In an ankle rehabilitation robot, a force sensor sits under the footplate, and this part leads the foot's load into the middle of the sensor's flexure and nowhere else. Heights start at the flexure's top, angles at the toe. Its hub is 36 mm across, with a 10 mm centre bore, four M5 threads at 12 mm radius and 45°, and a 4 mm dowel at 12 mm radius toward the toe, standing 6 mm high. Eight M5 screw heads, 5 mm high, lie at 38 mm radius, and the housing's 96 mm rim is level with the flexure's top. Four of those screws, at 36°, 144°, 216° and 324°, fix the whole sensor and must be reachable with this part in place. The footplate brings six M5 screws, evenly spaced on a 75 mm circle with one toward the toe; they reach 12 mm below its underside. The foot gives 300 N at 120 mm from the centre, and 1,000 N over it. Three a year.

Any touch outside the hub would bypass the gauges. So the cap stands on a 34 mm boss only, its skirt stays 1 mm above the housing's rim, and a ring recess up to 6.5 mm clears the 5 mm screw heads.

Above the recess 13.5 mm of 6061 remain, for a total height of 20 mm. That holds the footplate's six M5 screws, which go 12 mm deep and so end 1.5 mm short of the recess. Four 10 mm holes let the sensor's own screws, with 8.5 mm heads, drop through.

The foot's 300 N acts 103 mm outside the boss's edge and tips the cap about it with 31 N m, which puts about 545 N on each of the two farther hub screws. These are M5, with their heads in counterbores 9.5 mm deep.

A 10 mm spigot centres the cap and the dowel clocks it. The cap is turned to 96 mm, flush with the housing, then the recess is milled from below and the holes are drilled.

CAD program (CadQuery, mm):

```python
"""Sensor cap."""

import math
import cadquery as cq


def polar(radius, angle):
    return (radius * math.cos(math.radians(angle)), radius * math.sin(math.radians(angle)))


def circle(radius, count, start=0):
    return [polar(radius, start + 360 * k / count) for k in range(count)]


CLEAR = {3: 3.4, 4: 4.5, 5: 5.5, 6: 6.6, 8: 9, 10: 10.5}

DOWEL_PLAY = 0.1  # where a dowel only clocks a piece
SLIP = 0.04  # spigots
EDGE = 0.5  # chamfer of edges and lead-ins
SKIRT_EDGE = 0.3
PILOT_L = 3
SENSOR_D = 96
SENSOR_H = 53
HOUSING_H = 33
SENSOR_GAP = 1
FLEXURE_AT = 23
FLEXURE_T = 10
HUB_SCREW_SPOTS, HUB_DOWEL_SPOT, HUB_PILOT_D = circle(12, 4, 45), (12, 0), 10
SENSOR_SCREW_SPOTS = [polar(38, a) for a in (36, 180 - 36, 180 + 36, -36)]
CAP_RECESS, CAP_RECESS_D, CAP_HUB_D = 6.5, 88, 34  # over the flexure's screws
FOOTPLATE_SCREW_SPOTS = circle(37.5, 6)

SENSOR_CAP_AT = FLEXURE_AT + FLEXURE_T
SENSOR_CAP_H, SKIRT_Z = SENSOR_H - SENSOR_CAP_AT, HOUSING_H + SENSOR_GAP - SENSOR_CAP_AT
PILOT_R = (HUB_PILOT_D - SLIP) / 2
SENSOR_CAP = [
    (0, -PILOT_L),
    (PILOT_R - EDGE, -PILOT_L),
    (PILOT_R, -PILOT_L + EDGE),
    (PILOT_R, 0),
    (CAP_HUB_D / 2, 0),
    (CAP_HUB_D / 2, SKIRT_Z),
    (SENSOR_D / 2 - SKIRT_EDGE, SKIRT_Z),
    (SENSOR_D / 2, SKIRT_Z + SKIRT_EDGE),
    (SENSOR_D / 2, SENSOR_CAP_H - EDGE),
    (SENSOR_D / 2 - EDGE, SENSOR_CAP_H),
    (0, SENSOR_CAP_H),
]

recess = (
    cq.Workplane("XY", origin=(0, 0, SKIRT_Z))
    .circle(CAP_RECESS_D / 2)
    .circle(CAP_HUB_D / 2)
    .extrude(CAP_RECESS - SKIRT_Z)
)
dowel_hole = cq.Workplane("XY").center(*HUB_DOWEL_SPOT).circle((4 + DOWEL_PLAY) / 2).extrude(7)

cap = (
    cq.Workplane("XZ")
    .polyline(SENSOR_CAP)
    .close()
    .revolve(360, (0, 0, 0), (0, 1, 0))
    .cut(recess)
    .cut(dowel_hole)
)

cap = (
    cap.faces(">Z")
    .workplane(origin=(0, 0, SENSOR_CAP_H))
    .pushPoints(HUB_SCREW_SPOTS)
    .cboreHole(CLEAR[5], 10, 9.5)
    .pushPoints(FOOTPLATE_SCREW_SPOTS)
    .hole(5)
    .pushPoints(SENSOR_SCREW_SPOTS)
    .hole(10)  # the sensor's screws drop through these
)

result = cap
```
